- Closes one end of a sealed vacuum capacitor and is its terminal: 18 A RMS at up to 30 MHz.
- Datum: the cap's outer end plane. Distances run inwards along the axis.
- Spring clips grip the outside at 31.3 mm diameter.
- At 11.8 mm the rim meets the flat metallised end of an alumina tube, 33.3 mm outside and 29.3 mm inside. They are joined vacuum-tight at 795 °C.
- A 6.95 mm terminal post passes through the centre. Its 12.5 mm flange, 0.8 mm thick, seats from outside at 1.0 mm and must not stand proud of the end plane.
- A flat-floored electrode cup, 22 mm across, stands inside at 2.0 mm.
- Air outside, 10⁻⁶ mbar inside. A strap may pull the post with 50 N.
- 3,000 a year.

The cap must carry RF current, hold vacuum and survive being joined to ceramic. Oxygen-free copper does the first two and brazes cleanly. At 3,000 a year I draw it from 1 mm sheet, with a 6.2 mm corner radius that draws easily.

The ceramic joint is the hard part. Cooling from 795 °C, copper shrinks about 0.24 mm more than alumina across 31.3 mm. A full wall would load the ceramic heavily, so I bore the mouth to a lip 0.5 mm thick and 2.5 mm long, which yields instead. A 45° taper leads back to the full wall.

The end is pressed in by 1 mm, 15.5 mm across at the top with sloping sides. That sinks the post's flange below the end plane, and on the inside it raises a flat pad at 2.0 mm for the electrode cup. The 7 mm centre hole leaves 0.05 mm on the diameter for braze.

The part in build123d (millimetres):

```python
"""Fixed cap."""

from build123d import *

CAP_D = 31.3
CAP_R = 6.2
FIXED_CAP_H = 11.8
FIXED_CAP_T = 1
LIP_T, LIP_L, LIP_TAPER = 0.5, 2.5, 1.2  # each cap ends in a thin lip, which yields as the seal cools
LIP_BORE = CAP_D - 2 * LIP_T
RECESS_D, RECESS_H = 15.5, 1
POST_D = 7
UP = (Align.CENTER, Align.CENTER, Align.MIN)
DOWN = (Align.CENTER, Align.CENTER, Align.MAX)


def rims(part, d, *heights):
    """The circular edges of diameter d at the given heights."""
    return [e for e in part.edges().filter_by(GeomType.CIRCLE)
            if abs(2 * e.radius - d) < 0.001 and any(abs(e.arc_center.Z - z) < 0.001 for z in heights)]


def drawn_shell(d, height, corner, wall, recessed=False):
    """A deep-drawn cup before piercing, floor on z = 0, mouth up."""
    with BuildPart() as shell:
        Cylinder(d / 2, height, align=UP)
        fillet(rims(shell, d, 0), corner)
        if recessed:
            floor_d = RECESS_D - 2 * RECESS_H
            Cone(RECESS_D / 2, floor_d / 2, RECESS_H, align=UP, mode=Mode.SUBTRACT)
            fillet(rims(shell, RECESS_D, 0), 1.5 * wall)
            fillet(rims(shell, floor_d, RECESS_H), wall)
        offset(amount=-wall, openings=shell.faces().sort_by(Axis.Z)[-1])
    return shell.part


def lip_relief(rim):
    """What is bored out of a cap's mouth, at the height rim, to leave its sealing lip."""
    with BuildPart() as relief:
        with Locations((0, 0, rim)):
            Cylinder(LIP_BORE / 2, LIP_L + LIP_TAPER, align=DOWN)
        chamfer(rims(relief, LIP_BORE, rim - LIP_L - LIP_TAPER), LIP_TAPER)
    return relief.part


with BuildPart() as cap:
    add(drawn_shell(CAP_D, FIXED_CAP_H, CAP_R, FIXED_CAP_T, recessed=True))
    add(lip_relief(FIXED_CAP_H), mode=Mode.SUBTRACT)
    Hole(POST_D / 2)

result = cap.part
```
